The lids of an outdoor drone dock turn on shoulder screws at the side of a welded steel base. This part anchors one screw in the base wall.

- Wall: 2 mm steel with a 16.2 mm hole on the hinge axis. Distances below run outward from its outer face.
- Hinge arm: 4 mm thick, centred at 8 mm. Its bush has a flange whose face lies at 5 mm.
- Screw: shoulder 10 mm diameter and 12 mm long, then 13 mm of M8. The underside of its head must come to rest at 10.5 mm, so that the arm turns freely.
- Load: up to 750 N across the axis, at the arm's centre, in either direction.
- Rain reaches the outer side.
- 400 a year.

The screw must stand square and be supported close to the arm, so a plain weld nut will not do. I turn the boss from S235 bar, which welds readily to the wall.

A 16 mm nose passes through the wall's hole from inside and stands 4.5 mm proud, 0.5 mm short of the bush's flange. The bore's mouth has a 0.5 mm chamfer, which supports nothing, so the load overhangs by 4 mm: 750 N × 4 mm = 3.0 N m, or 31 N/mm² in the 10 mm shoulder. A 22 mm collar bears on the wall's inner face and gives the weld a seat.

The 10.02 mm bore supports the shoulder sideways. It is 6 mm deep, so its floor stops the screw 1.5 mm behind the wall's outer face and leaves the head at 10.5 mm. The M8 thread behind it is 16 mm long and takes all of the screw's 13. Nose, bore and thread are cut in one chucking, which keeps them in line.

The thread runs right through into the base, and rain would creep along it, so the screw goes in with sealant on its thread, put on afresh whenever the screw has been out. Rain would also pass between nose and wall, so the weld runs all round the collar without a break.

CAD program (CadQuery, mm):

```python
"""Hinge boss. z = 0 is the tip of its nose and z runs into the base; the wall's outer face lies at z = 4.5."""

import cadquery as cq

RECESS_Y = 248
RECESS_T = 2
SHOULDER_D = 10
BOSS_Y, BOSS_L, BOSS_D, BOSS_NOSE, BOSS_BORE = 243.5, 22, 22, 16, 6
BOSS_NOSE_L, BOSS_SEAT = RECESS_Y + RECESS_T - BOSS_Y, SHOULDER_D + 0.02

boss = (
    cq.Workplane("XY")
    .circle(BOSS_NOSE / 2)
    .extrude(BOSS_NOSE_L)
    .faces(">Z")
    .workplane()
    .circle(BOSS_D / 2)
    .extrude(BOSS_L - BOSS_NOSE_L)
    .faces("<Z or >Z")
    .edges()
    .chamfer(0.5)
)
boss = (
    boss.faces("<Z")
    .workplane()
    .cboreHole(8, BOSS_SEAT, BOSS_BORE)  # tapped M8, right through: the screw goes in with thread sealant
    .faces("<Z")
    .edges(cq.selectors.RadiusNthSelector(0))
    .chamfer(0.5)
)

result = boss
```
